A slit rubber flap, 536 mm wide and 4 mm thick, closes the front of a mower's deck against thrown stones, and something must clamp it to the deck's lip along its whole width. Eight M8 screws pass through lip and flap on one line, 70 mm apart and centred; from that line the rubber reaches 13 mm up, and its slits begin 13 mm down. If the flap is trapped under the machine as it reverses, the tracks can pull on it with 2.1 kN. The clamp meets stones, mud and wet grass, and 400 are needed each year.

Screws alone would tear out of the rubber, so a steel strip spreads their grip from edge to edge. It is as long as the flap, 536 mm, and 26 mm high: level with the rubber's top edge and ending just where the slits begin. Each leaf thus bends along a straight steel edge, and its slit isn't clamped shut.

The pull of 2.1 kN puts 274 N on each 70 mm bay. Held at both screws, the strip bends there with 274 × 70 / 12 = 1,600 N mm. Through a 9 mm hole, 3 mm steel leaves a section modulus of 25.5 mm³, so the stress is 63 MPa, well within S235.

The strip is laser-cut from flat sheet with its eight holes. The corners are rounded at 3 mm, so that they don't cut hands or rubber.

The model, in CadQuery:

```python
"""Front strip."""

import cadquery as cq

CLEAR = {3: 3.4, 4: 4.5, 5: 5.5, 6: 6.6, 8: 9, 10: 11, 12: 13}  # clearance holes, ISO 273
DECK_MOUTH_X = 268
STRIP_T = 3
STRIP_H = 26
FLAP_SCREW_PITCH = 70
FLAP_SCREWS = (8, 7)
FLAP_SCREWS_X = [[(k - (count - 1) / 2) * FLAP_SCREW_PITCH for k in range(count)] for count in FLAP_SCREWS]
half = DECK_MOUTH_X
screws = FLAP_SCREWS_X[0]

strip = (
    cq.Workplane("XY")
    .rect(2 * half, STRIP_H)
    .extrude(STRIP_T)
    .edges("|Z")
    .fillet(3)
    .faces(">Z")
    .workplane(origin=(0, 0, STRIP_T))
    .pushPoints([(x, 0) for x in screws])
    .hole(CLEAR[8])
)

result = strip
```
